A drone's propeller motor turns on this part. Heights count from the lower bearing's underside.

- Two ball bearings, 8 mm bore, lie at 0 to 6 and 17 to 23 mm, with loose spacers above each.
- The rotor's hub has a 7.975 mm bore from 34 to 39.5 mm, chamfered 0.5 mm on top. Above it a 12.5 mm pocket is open up to 42 mm.
- The propeller rests on the hub at 42 mm; it is 10 mm thick with an 8 mm bore, and must be centred.
- Below, a 3 mm washer and an M5 x 12 screw draw the whole stack together, without end play.
- Thrust 80 N upward, 5,500 rpm; 40 N sideways on the propeller in handling.
- The motor is open to rain. 900 a year.

Everything on the shaft is clamped between a head at the top and the screw at the bottom, so thrust passes from hub to head without relying on the press fit.

The head is 12 mm wide and 2 mm thick. It sits in the pocket 0.5 mm below the propeller, which therefore rests on the hub alone. At the other end the shaft stops 1 mm inside the lower bearing, so the washer presses on the bearing's ring and not on the shaft. The M5 thread is 9.5 mm deep for the 8 mm of screw that reach it. Above the head a 7.95 mm pilot centres the propeller over 7.5 mm of its bore, and ends in a 0.5 mm chamfer.

Forty newtons on the propeller, 27 mm above the middle of the upper bearing, bend the 8 mm shaft with 21 MPa. The material is chosen for the bearing seats: 420 stainless resists rain and hardens to 48 HRC. It is turned, hardened, then ground to size.

The model, in CadQuery:

```python
"""Motor shaft."""

import math
import cadquery as cq

INSERT_D = 7.3
PITCH = {3: 0.5, 4: 0.7, 5: 0.8, 6: 1, INSERT_D: 1}  # ISO metric coarse
LEAD_IN = 0.5
DRILL_POINT = 140
SHAFT_D = 8
GLUE_GAP = 0.05
SHAFT_FOOT = 1
SHAFT_HEAD_D = 12
SHAFT_HEAD_Z = 39.5
SHAFT_HEAD_T = 2
SHAFT_FILLET = 0.5
SHAFT_TIP = 50
SHAFT_TAP = 9.5


def tap_drill_depth(d, depth):
    return depth + 2 * PITCH[d]


def tapped(d, depth):
    drill_r, drill_depth = (d - PITCH[d]) / 2, tap_drill_depth(d, depth)
    point = drill_r / math.tan(math.radians(DRILL_POINT / 2))
    return (
        cq.Workplane("XZ")
        .polyline([(0, 0), (d / 2, 0), (d / 2, depth), (drill_r, depth), (drill_r, drill_depth), (0, drill_depth + point)])
        .close()
        .revolve(360, (0, 0, 0), (0, 1, 0))
    )


r, pilot, head = SHAFT_D / 2, (SHAFT_D - GLUE_GAP) / 2, SHAFT_HEAD_Z + SHAFT_HEAD_T

shaft = (
    cq.Workplane("XZ")
    .polyline([(0, SHAFT_FOOT), (r - 0.3, SHAFT_FOOT), (r, SHAFT_FOOT + 0.3), (r, SHAFT_HEAD_Z), (SHAFT_HEAD_D / 2, SHAFT_HEAD_Z), (SHAFT_HEAD_D / 2, head),
               (pilot, head), (pilot, SHAFT_TIP - LEAD_IN), (pilot - LEAD_IN, SHAFT_TIP), (0, SHAFT_TIP)])
    .close()
    .revolve(360, (0, 0, 0), (0, 1, 0))
)

# the inner corners below and above the head
shaft = (
    shaft.edges("%CIRCLE")
    .filter(lambda e: SHAFT_HEAD_Z - 0.1 < e.Center().z < head + 0.1 and e.radius() < r + 0.1)
    .fillet(SHAFT_FILLET)
)

shaft = shaft.cut(tapped(5, SHAFT_TAP).translate((0, 0, SHAFT_FOOT)))

result = shaft
```
